A drone's folding propeller has two blades, each swinging on a bush. The hub holds the bushes from below. We need the piece that holds them from above, so that their screws aren't bent.

Datum is the shaft's axis, at the hub's top face. This face is about 31 mm across, and its four M3 screws lie on a 23 mm circle at 45 degrees to the line of the blades. The bushes' upper ends are level with it, 33 mm to either side, and an M5 screw goes down through each. A 16 mm spring washer round each bush presses up from below.

At 4,400 rpm a 62 g blade, with its centre of mass some 160 mm out, pulls with about 2.1 kN. Half of that comes to your piece. Spray and sun reach it. 18,000 a year.

The hub's face and the bushes are level, so a flat plate does the job. I stamp it from 3 mm 6061-T6. At 18,000 a year a progressive die is worth having, and it repeats the hole pattern on every piece, which helps the balance.

The plate is a 32 mm disc with a 14 mm wide bar that ends in 22 mm rounds. The rounds cover the spring washers completely. The bar is the weakest section: 1,050 N over 14 x 3 mm is 25 MPa. In the 5.2 mm holes the M5 screws bear with 70 MPa, still far below yield. Fillets of 4.5 mm ease the bar into disc and rounds.

Four 3.4 mm holes take the hub's screws. The 12 mm hole in the middle locates the strip in the die. Anodising protects the surface.

The part in CadQuery (millimetres):

```python
"""Hub plate."""

from math import cos, radians, sin
import cadquery as cq

CLEAR = {3: 3.4, 4: 4.5, 5: 5.5, 6: 6.6}
PILOT_D = 12
HUB_PCD = 23
HUB_D = 32
HUB_BAR_W = 22
HUB_PLATE_T = 3
HUB_WAIST = 14
PIVOT_R = 33
BUSH_BORE = 5.2


def polar(r, angle, across=0):
    a = radians(angle)
    return r * cos(a) - across * sin(a), r * sin(a) + across * cos(a)


HUB_SCREWS = [polar(HUB_PCD / 2, a) for a in (45, 135, 225, 315)]
PIVOTS = [(0, PIVOT_R), (0, -PIVOT_R)]


def hub_blank(extra=0):
    waist = HUB_WAIST + extra
    bar = cq.Workplane("XY").rect(waist, 2 * PIVOT_R).extrude(HUB_PLATE_T)
    ends = cq.Workplane("XY").pushPoints(PIVOTS).circle(HUB_BAR_W / 2).extrude(HUB_PLATE_T)
    return (
        cq.Workplane("XY")
        .circle((HUB_D + extra) / 2)
        .extrude(HUB_PLATE_T)
        .union(bar)
        .union(ends)
        .edges("|Z")
        .filter(lambda e: abs(abs(e.Center().x) - waist / 2) < 0.01 and abs(e.Center().y) < PIVOT_R - 1)
        .fillet(4.5)
    )


plate = (
    hub_blank()
    .faces(">Z")
    .workplane(origin=(0, 0, 0))
    .hole(PILOT_D)
    .pushPoints(HUB_SCREWS)
    .hole(CLEAR[3])
    .pushPoints(PIVOTS)
    .hole(BUSH_BORE)
)

result = plate
```
